Pull handles are fixed to both faces of a hollow door leaf, and the thin skins would dent behind their feet. One of these parts lies behind each pair of feet, across the leaf. With two a door, 1,600 are needed a year.

Distances are from the inner face of the leaf's lock edge:
- Skins 46.96 mm apart inside.
- An upright channel with its mouth toward the lock edge: flange tips at 272.5, web face at 296.
- Handle feet on 36 x 66 mm pads, centred at 120 on the upper part and 197 on the lower.
- Corner bends take about 5 mm next to the lock edge.
- Inside the lock edge lies a lip of the rear skin, which reaches 10.5 mm in from that skin's inner face.
- A handle takes 1,000 N straight out, half on each foot.
- The rear skin goes on last, so that side can be reached only from outside.
- It is shut in for life, with some damp.

The feet push and pull square to the skins, so the part needs depth in that direction and contact with both faces. A channel 46.96 mm deep gives both: its web spans the leaf, and its 25 mm flanges lie on the skins.

As a beam of 296 mm with 500 N at mid-span it sees 37 N m. With a section modulus of about 2,010 mm3 that is 18 MPa.

The flanges are 267 mm long and stop before the corner bends. At the upright they stop 0.5 mm short of its flange tips: if they met, a fold slightly out of place would push the part against the lock edge. A 24 mm wide tongue of the web runs on at both ends: 4.7 mm to the lock edge, and 23.7 mm across that gap and into the upright's mouth. At this width it clears the rear skin's lip by 1 mm. The long one is the weakest section: up to 333 N at its end gives about 54 MPa, so 1.52 mm sheet is ample. Each end stops 0.3 mm short of the face it is welded to.

The flanges are wide enough for plug welds through holes in the rear skin. Galvanised DX51D needs no paint in there, except at the welds: the zinc is ground off before welding, and the bare steel at the tongue's ends gets zinc-rich primer before the rear skin goes on. The plug welds come after that, and burn the zinc off the flange's inner side where no primer can follow: a weak spot, though the zinc around such small patches slows the rust. It is laser cut and folded twice.

CAD program (CadQuery, mm):

```python
"""Handle backing, along z: the upright's flange tips are at z = 0, and the lock edge's inner face is z = 272.48."""

import cadquery as cq

SKIN = 1.52
BEND_R = 3  # inside radius
CASING = 60
GAP = 4
LEAF_W = 902
LEAF_X = CASING + GAP
LEAF_T = 50
FLANGE = 25
CORE = LEAF_T - 2 * SKIN
INSET, TONGUE_W, WELD_GAP = 6.5, 24, 0.3  # a channel's flanges clear the skins' bends, and a tongue of its web runs on
TIP_GAP = 0.5  # between the flanges and the upright's flange tips, for the folds' scatter
WINDOW_X = LEAF_X + LEAF_W / 2
RIM_W = 300
CUT_W = RIM_W + 4
RAIL_X = WINDOW_X + CUT_W / 2 + FLANGE
BASE = (True, True, False)


def channel(length):
    outer = (
        cq.Workplane("XY")
        .box(FLANGE, CORE, length, centered=(False, True, False))
        .edges("|Z and <X")
        .fillet(BEND_R + SKIN)
    )
    inner = (
        cq.Workplane("XY", origin=(SKIN, 0, 0))
        .box(FLANGE, CORE - 2 * SKIN, length, centered=(False, True, False))
        .edges("|Z and <X")
        .fillet(BEND_R)
    )
    return outer.cut(inner)


length = LEAF_X + LEAF_W - INSET - RAIL_X
before = FLANGE

back = SKIN + WELD_GAP
tongue = cq.Workplane("XY", origin=(SKIN / 2, 0, back - before)).box(
    SKIN, TONGUE_W, before + length + INSET - 2 * back, centered=BASE
)

result = channel(length - TIP_GAP).translate((0, 0, TIP_GAP)).union(tongue)
```
